Upper half of the body of a power feed for mill tables: 5,000 a year, in coolant. Sizes in mm, from where the leadscrew crosses the upright drive shaft.
- Leadscrew: needle bearing 24x32x16, centred; in front, a bevel gear of 74.4 pitch diameter.
- Adapter, 17 behind: two M6 screws 57 apart, 12 up; two 5 mm pins 16 apart, 31 up. Other adapters will follow.
- Shaft: ball bearing 12x24x6, 44 to 50 down; needle bearing 6x10x6, 20.7 to 26.7 down; between them a bevel pinion 19.1 across, 27.2 to 37.2 down, with 850 N of tooth force.
- Lower half, 163 down: four M4 screws at 124x67, centred 14 forward; 3 mm dowels 28 left, 50 forward and 12 right, 22 back.
- Motor inside: 50 wide, 70 deep, top 79.5 down, axis 40 right, 14 forward.
- Control panel, 74.5 left: opening 53 wide, centred 14 forward, to 88.5 down; M3 screws 62 apart, 107 down.
- Front limit: 19 within 50 of the screw, 71 elsewhere.

The drive shaft's two bearings in this half must line up. A level joint leaves both seats as whole rings, cut from below: the 24 mm seat first, the 10 mm one beyond it. An upright joint through the shaft would halve them.

At 5,000 a year the part is die-cast in A380, with walls of about 3 mm. One long core from below forms the inside.

The gear's pocket is 79 mm across and 17 mm deep. Its floor alone would leave only 5 mm of the needle bearing held, so a boss rises 11 mm round the bore and supports all 16 mm. Eight holes of at least 7 mm pass through the head: two for this adapter and six for others. Bosses in the corners take 15 mm of M4 thread. The dowel holes are 3.02 mm, so this half slides onto its dowels by hand. The front has shallow flutes.

The part in CadQuery (millimetres):

```python
"""Upper housing. The origin is on the drive shaft's axis, 226 below the leadscrew's; x runs to the right, y to the back, z up."""

import cadquery as cq
from math import copysign, cos, radians, sin, tan

SEAM = 63
SHOULDER = 143
NECK = 176
SCREW_AXIS = 226
FRONT, BACK = -55, 27  # depth
MID = (FRONT + BACK) / 2
HALF_WIDTH, WALL, EDGE_R = 74.5, 3, 2.5
SIDE_DRAFT, NECK_LEAN = 0.7, 4
CORNERS = [(x, MID + y) for x in (-62, 62) for y in (-33.5, 33.5)]  # housing screws
DOWELS, DOWEL, DOWEL_FITS = [(-28, MID - 36), (12, MID + 36)], (3, 10), (2.99, 3.02)  # tight in the lower half, sliding in the upper
FLUTES, FLUTE_PITCH, FLUTE_W, FLUTE_DEPTH = 9, 11.25, 7.5, 1.1
FLUTE_START, FLUTE_OVER, SQUARE_Z = 92.5, 17.5, (72.5, 84.5)
HEAD_R, HEAD_FRONT, HEAD_BACK = 41.9, -14, 17
POCKET_R, POCKET_STEP, POCKET_FLOOR, FLOOR_R = 39.5, 8, 3, 37.5
BOSS_R, BOSS_FACE = 21.2, -8
NEEDLE_BEARING = (24, 32, 16)  # NK 24/16, for the race on the leadscrew's 5/8 in end
HEAD_SCREWS = [(x, 12) for x in (-28.5, 28.5)]
HEAD_HOLES = HEAD_SCREWS + [(x, -z) for x, z in HEAD_SCREWS] + [(x, z) for x in (-22.5, 22.5) for z in (-22.5, 22.5)]
HEAD_PINS = [(x, 31) for x in (-8, 8)]
BEVEL_MODULE = 1.55
BEVEL_TEETH = 48
BEVEL_FACE = 10
APEX = BEVEL_MODULE * BEVEL_TEETH / 2  # from the pinion's heel to the leadscrew's axis
HEEL = SCREW_AXIS - APEX
PILOT_BEARING, PILOT_SEAT_D, PILOT_Z = (6, 10, 6), 9.98, HEEL + BEVEL_FACE + 0.5  # drawn cup HK 0606 in an R6 seat
B6901 = (12, 24, 6, 15.8)
N7 = 0.015
NECK_BEARING_Z = 176
KNOB_Z = 80
PANEL_W = 72
PANEL_Y = (-40.5, 62)
PANEL_SCREWS = [(x, y) for y in (-35, 39) for x in (-31, 31)]
BOARD_W = 51
BOARD_Y = (-35.5, 56.5)
OPENING = (BOARD_W + 2.2, BOARD_Y[1] - BOARD_Y[0] + 2)  # the board comes out with the panel
PANEL_SEAT = cq.Plane((-HALF_WIDTH, MID, KNOB_Z), (0, -1, 0), (-1, 0, 0))


def polar(radius, angle):
    return radius * cos(radians(angle)), radius * sin(radians(angle))


def head_plane(y):
    """Square to the leadscrew, on its axis, looking to the front."""
    return cq.Plane((0, y, SCREW_AXIS), (1, 0, 0), (0, -1, 0))


def placed(tool, plane, points=((0, 0),)):
    """A copy of the tool at each of the points on the plane."""
    return cq.Workplane().newObject([tool.val().moved(cq.Location(plane) * cq.Location((x, y, 0))) for x, y in points])


def turned(*points):
    """The (radius, z) section revolved about z."""
    return cq.Workplane("XZ").polyline(points).close().revolve(360, (0, 0, 0), (0, 1, 0))


def drafted(d, start, end, angle):
    """A round boss or core, d across at z = start, that narrows toward z = end."""
    return turned((0, start), (d / 2, start), (d / 2 - abs(end - start) * tan(radians(angle)), end), (0, end))


def tapered(core, r, depth, angle):
    """The core sketch grown by r, which rounds its outer corners, and drawn up from z = 0, its walls leaning in by the draft angle."""
    wire = core.reset().clean().faces().val().outerWire()
    start = wire.offset2D(r)[0]
    end = wire.offset2D(r - depth * tan(radians(angle)))[0].moved(cq.Location((0, 0, depth)))
    return cq.Workplane(obj=cq.Solid.makeLoft([start, end], True))


def rounded_path(path, points, radii):
    """The path led on from the first point to the last, with a radius for each corner between them."""
    points = [cq.Vector(p) for p in points]
    for before, corner, after, r in zip(points, points[1:], points[2:], radii):
        if r == 0:
            path = path.lineTo(corner.x, corner.y)
            continue
        back, on = (before - corner).normalized(), (after - corner).normalized()
        half = back.getAngle(on) / 2
        start, end = corner + back * (r / tan(half)), corner + on * (r / tan(half))
        middle = corner + (back + on).normalized() * (r / sin(half) - r)
        path = path.lineTo(start.x, start.y).threePointArc(middle, end)
    return path.lineTo(points[-1].x, points[-1].y)


def drilled(d, depth):
    """A blind hole from z = 0 down, with the drill's point."""
    return turned((0, 0), (d / 2, 0), (d / 2, -depth), (0, -depth - 0.3 * d))


def tapped(d, pitch, depth):
    """A blind thread from z = 0 down, with the core hole that runs on under it."""
    core, deep = (d - pitch) / 2, depth + 2 * pitch
    return turned((0, 0), (d / 2, 0), (d / 2, -depth), (core, -depth), (core, -deep), (0, -deep - 0.6 * core))


def side_profile():
    points = [(FRONT, SEAM), (FRONT, SHOULDER - 1), (HEAD_FRONT, NECK - 2), (HEAD_FRONT, 280), (HEAD_BACK - 0.6, 280),
              (HEAD_BACK - 0.6, NECK + 12), (BACK, NECK), (BACK, SEAM)]
    return rounded_path(cq.Workplane("YZ").moveTo(*points[0]), points, [4, 22, 0, 0, 6, 6]).close()


def outline(y, inset):
    """The housing seen from the front, at the depth y, with its walls moved in by the inset."""
    tangent = cq.Vector(0, SCREW_AXIS) + cq.Vector(*polar(HEAD_R, -NECK_LEAN))
    neck = tangent.x - (tangent.y - NECK) * tan(radians(NECK_LEAN))
    # the walls' normals
    side = cq.Vector(1, 0)
    slope = cq.Vector(NECK - SHOULDER, HALF_WIDTH - neck).normalized()
    lean = cq.Vector(*polar(1, -NECK_LEAN))
    right = [
        cq.Vector(HALF_WIDTH - inset, SEAM - 5),
        cq.Vector(HALF_WIDTH, SHOULDER) - (side + slope) * (inset / (1 + side.dot(slope))),
        cq.Vector(neck, NECK) - (slope + lean) * (inset / (1 + slope.dot(lean))),
        tangent - lean * inset,
    ]
    left = [cq.Vector(-p.x, p.y) for p in reversed(right)]
    radii = [6 - inset, 14 + inset]
    path = cq.Workplane("XZ", origin=(0, y, 0)).moveTo(right[0].x, right[0].y)
    path = rounded_path(path, right, radii).threePointArc((0, SCREW_AXIS + HEAD_R - inset), left[0])
    return rounded_path(path, left, radii[::-1]).close().val()


def panel_pad(low, high):
    """The flat seat of the control panel, between two heights on the panel."""
    return cq.Workplane(PANEL_SEAT).moveTo(0, (low + high) / 2).rect(PANEL_W - 1, high - low).extrude(-2.5)


def panel_opening():
    plan = cq.Sketch().rect(OPENING[0] - 4, OPENING[1] - 4)
    seat = cq.Plane((-HALF_WIDTH - 1, MID, KNOB_Z + sum(BOARD_Y) / 2), (0, 1, 0), (1, 0, 0))
    return placed(tapered(plan, 2, 8, 3), seat)


def upper_outside():
    depth, boss = POCKET_FLOOR - HEAD_FRONT, POCKET_FLOOR - BOSS_FACE
    pocket = (  # z = 0 on its floor
        turned((0, 0), (FLOOR_R, 0), (FLOOR_R + 0.4, POCKET_STEP), (POCKET_R - 0.4, POCKET_STEP + 0.5), (POCKET_R, depth + 1), (0, depth + 1))
        .union(placed(drafted(10, 0, -1.5, 48), cq.Plane.XY(), HEAD_HOLES[2:]))
        .cut(turned((0, -1), (BOSS_R + 2, -1), (BOSS_R, boss), (0, boss)))
        .cut(cq.Workplane("XY").moveTo(0, 7 - FLOOR_R).rect(29, 28).extrude(4, taper=10))
        .cut(cq.Workplane("ZX", origin=(0, PILOT_Z - SCREW_AXIS, POCKET_FLOOR)).circle(PILOT_BEARING[1] / 2 + 1.8).extrude(8))
    )

    back, front = BACK + 0.5, FRONT - 0.5
    body = cq.Workplane(obj=cq.Solid.makeLoft([outline(back, 0), outline(front, (back - front) * tan(radians(SIDE_DRAFT)))], True))
    body = (
        body.intersect(side_profile().extrude(HALF_WIDTH + 1, both=True))
        .edges().filter(lambda e: SEAM + 1 < e.Center().z < SHOULDER - 10).fillet(EDGE_R)
        .union(panel_pad(SEAM - KNOB_Z, PANEL_Y[1] - 0.5))
    )

    columns = [((i - (FLUTES - 1) / 2) * FLUTE_PITCH, 0) for i in range(FLUTES)]
    flutes = [((FLUTE_START + SHOULDER + 3) / 2, SHOULDER + 3 - FLUTE_START)] + [(z, FLUTE_W) for z in SQUARE_Z]
    for z, length in flutes:
        flute = tapered(cq.Sketch().rect(FLUTE_W - 1.6, length - 1.6), 0.8, FLUTE_DEPTH, 25)
        body = body.cut(placed(flute, cq.Plane((0, FRONT, z), (1, 0, 0), (0, 1, 0)), columns))
    slope = cq.Plane((0, FRONT, SHOULDER - 1), (1, 0, 0), (0, NECK - SHOULDER - 1, FRONT - HEAD_FRONT))  # looks into the housing
    flute_end = tapered(cq.Sketch().slot(2 * FLUTE_OVER - FLUTE_W + 0.1, FLUTE_W - 2.1, angle=90), 1, FLUTE_DEPTH, 25)
    body = body.cut(placed(flute_end, slope, columns))

    land = (  # the face that lies on the adapter
        cq.Workplane(head_plane(HEAD_BACK)).circle(HEAD_R - EDGE_R - 0.6).extrude(2)
        .intersect(cq.Workplane(head_plane(HEAD_BACK)).moveTo(0, 10).rect(90, 88).extrude(2))
    )
    body = (
        body.union(land)
        .cut(placed(pocket, head_plane(POCKET_FLOOR)))
        .cut(placed(drafted(NEEDLE_BEARING[1] - N7, boss + 1, -20, 0), head_plane(POCKET_FLOOR)))
    )

    # core out the screw ribs
    relief = tapered(cq.Sketch().slot(55, 3, angle=90), 1, 2, 10)
    body = body.cut(placed(relief, cq.Plane((0, BACK, SHOULDER - 23), (1, 0, 0), (0, -1, 0)), [(x, 0) for x, _ in CORNERS[1::2]]))

    r, deep = 1.9, HEAD_BACK - POCKET_FLOOR - 4
    plan = (
        cq.Sketch().circle(FLOOR_R + 0.1 - r)
        .push([(0, PILOT_Z - SCREW_AXIS + 1.8 - 10)]).rect(20 + 2 * r, 20 + 2 * r, mode="s").reset()
        .push(HEAD_HOLES).circle(6.2 + r, mode="s").reset()
        .push(HEAD_PINS).circle(5.2 + r, mode="s").reset()
    )
    coring = (
        tapered(plan, r, deep, 3)
        .cut(drafted(NEEDLE_BEARING[1] + 7, 0, deep, -3))
        .faces(">Z").edges().fillet(1)
    )
    behind = head_plane(HEAD_BACK + 1)
    return (
        body.cut(placed(coring, behind))
        .cut(placed(drafted(7.8, 0, HEAD_BACK - POCKET_FLOOR + 2, 1.5), behind, HEAD_HOLES))
        .cut(placed(drafted(4.7, 0, 8.5, 3), behind, HEAD_PINS))
        .cut(placed(drafted(5.5, 0, 11.5, 3), behind, [(-33.5, -20), (33.5, -20)]))
    )


def inner_plan(boss, r):
    """The room in a housing at the seam, less r all round, with the bosses for four screws and two dowels."""
    plan = cq.Sketch().push([(0, MID)]).rect(2 * (HALF_WIDTH - WALL - 0.8 - r), BACK - FRONT - 2 * WALL - 2 * r).reset()
    for places, width in ((CORNERS, boss), (DOWELS, 6.5)):
        plan = plan.push([(x, y + copysign(10, y - MID)) for x, y in places]).slot(20, width + 2 * r, angle=90, mode="s").reset()
    return plan


def upper_room():
    """What the long core forms from below."""
    roof = [(SEAM - 1, 75, FRONT, BACK), (SHOULDER - 3, 72, FRONT + 2.5, BACK), (NECK - 7, 39.2, HEAD_FRONT - 2, 23.4), (NECK - 3.5, 35.3, HEAD_FRONT - 0.5, 23),
            (NECK + 10, 35, HEAD_FRONT + 3, HEAD_BACK - 3), (NECK + 26, 34.7, HEAD_FRONT + 3.5, HEAD_BACK - 3.5)]  # z, half width, front, back
    sections = [cq.Workplane("XY", origin=(0, (front + back) / 2, z)).rect(2 * half, back - front).val() for z, half, front, back in roof]
    walls = tapered(inner_plan(7.5, 1.5), 1.5, NECK + 28 - SEAM, 0.55).translate((0, 0, SEAM - 2))
    tie = cq.Workplane("XY", origin=(0, -15, NECK + 20)).rect(14, 30).extrude(NECK_BEARING_Z - NECK - 21, taper=2)
    seat, foot, top = B6901[1] / 2, NECK_BEARING_Z, NECK_BEARING_Z + B6901[2]
    return (
        cq.Workplane(obj=cq.Solid.makeLoft(sections, True))
        .intersect(walls)
        .cut(cq.Workplane(head_plane(0)).circle(FLOOR_R + WALL + 1.3).extrude(30, both=True))
        .cut(drafted(B6901[1] + 9, NECK + 20, NECK_BEARING_Z - 1, 2))
        .cut(tie)
        .union(turned((0, foot - 1.5), (seat + 1.5, foot - 1.5), (seat, foot), (seat, top), (10.4, top), (10.1, PILOT_Z),
                      (4.4, PILOT_Z), (4.1, PILOT_Z + 6), (0, PILOT_Z + 6)))
    )


head_back = cq.Plane((0, HEAD_BACK, SCREW_AXIS), (-1, 0, 0), (0, 1, 0))
seam_face = cq.Plane((0, 0, SEAM), (1, 0, 0), (0, 0, -1))  # its y runs to the front

housing = (
    upper_outside()
    .cut(upper_room())
    .cut(panel_opening())
    .cut(placed(drilled(5, 7.5), head_back, HEAD_PINS))
    .cut(cq.Workplane("XY", origin=(0, 0, PILOT_Z)).circle(PILOT_SEAT_D / 2).extrude(PILOT_BEARING[2] + 1))
    .cut(placed(drilled(DOWEL_FITS[1], DOWEL[1] / 2 + 1.5), seam_face, [(x, -y) for x, y in DOWELS]))
    .cut(placed(tapped(4, 0.7, 15), seam_face, [(x, -y) for x, y in CORNERS]))
    .cut(cq.Workplane(PANEL_SEAT).pushPoints(PANEL_SCREWS[2:]).circle(1.5).extrude(-5.5))
)

result = housing
```
